This sliding member of an inversion table carries the footrest and ankle holds, and sets the user's height.

Stations are in mm from the bed's pivot plane with the boom at setting 0, positive toward the head.
- Runs in a plastic-lined bore, 32.5 mm square and clear, with its mouth at −305. At least 400 mm must stay inside.
- Fifteen settings, 25 mm apart, from 100 mm shorter than setting 0 to 250 mm longer. A 10 mm latch pin enters from the right at −270.
- An M6 stop screw stands in the left side at 331.
- A 22 mm ankle bar crosses from side to side at −665, and needs a retaining screw.
- A 30 mm square foot arm is welded to the front at −813, leaning 15° toward the foot.
- Worst load: 656 Nm of fore-and-aft bending, at full extension, 190 mm outside the mouth; at least 1.5 against yield.
- 10,000 a year.

The clear bore allows 32 mm square tube with a quarter of a millimetre of play on each side. Strength then has to come from wall and steel. With a 3.5 mm wall the section has about 3,200 mm³, so 656 Nm makes 205 MPa. S235 would leave a factor of only 1.15; S355 leaves 1.7.

It runs from −836 to 345. At the longest setting the inner end lies at 95, which keeps 400 mm inside the mouth.

The latch holes are 11 mm, for easy entry of the 10 mm pin. They pierce only the right wall, at its mid-height, where fore-and-aft bending hardly stresses it, and 14 mm of metal stays between them.

The ankle bar passes through a 22.25 mm hole, and a 6.6 mm hole from front to back takes its M6 screw. The stop screw's thread is cut straight into the 3.5 mm wall. The tube is sawn, then drilled in one jig; the thread is masked when the tube is coated.

The model, in CadQuery:

```python
"""Boom. Along z; its -y side is the front."""

import cadquery as cq

WALL, CORNER = 2, 3  # of tubes that name no other
SLIP = 0.25  # a hole is so much wider than the tube or bar that goes through it
FLOOR_D = 38
M6_HOLE = 6.6
PLUNGER_Y = -270
STOP_DOWN = 14
BOOM, BOOM_WALL, BOOM_CORNER, BOOM_FOOT, BOOM_TOP = 32, 3.5, 4, -836, 345
PITCH, SHORTER, LONGER, INDEX_HOLE = 25, 100, 250, 11  # balances users from under 147 to 198 cm
HEEL_Y = -665
ROD_D = 22
STOP_Y = BOOM_TOP - STOP_DOWN
SETTINGS = range(-SHORTER, LONGER + 1, PITCH)


def tube(w, h, start, end, wall=WALL, r=CORNER):
    def bar(w, h, r):
        return (
            cq.Workplane("XY", origin=(0, 0, start))
            .rect(w, h)
            .extrude(end - start)
            .edges("|Z")
            .fillet(r)
        )

    return bar(w, h, r).cut(bar(w - 2 * wall, h - 2 * wall, r - wall))


def bore(d, length=2 * FLOOR_D):
    """A cutter along x."""
    return cq.Workplane("YZ").circle(d / 2).extrude(length / 2, both=True)


boom = tube(BOOM, BOOM, BOOM_FOOT, BOOM_TOP, BOOM_WALL, BOOM_CORNER)
for out in SETTINGS:
    boom = boom.cut(bore(INDEX_HOLE, 4 * WALL).translate((BOOM / 2, 0, PLUNGER_Y + out)))
boom = (
    boom
    .cut(bore(6, 4 * WALL).translate((-BOOM / 2, 0, STOP_Y)))  # M6 for the stop screw
    .cut(bore(ROD_D + SLIP).translate((0, 0, HEEL_Y)))
    .cut(bore(M6_HOLE).rotate((0, 0, 0), (0, 0, 1), 90).translate((0, 0, HEEL_Y)))
)

result = boom
```
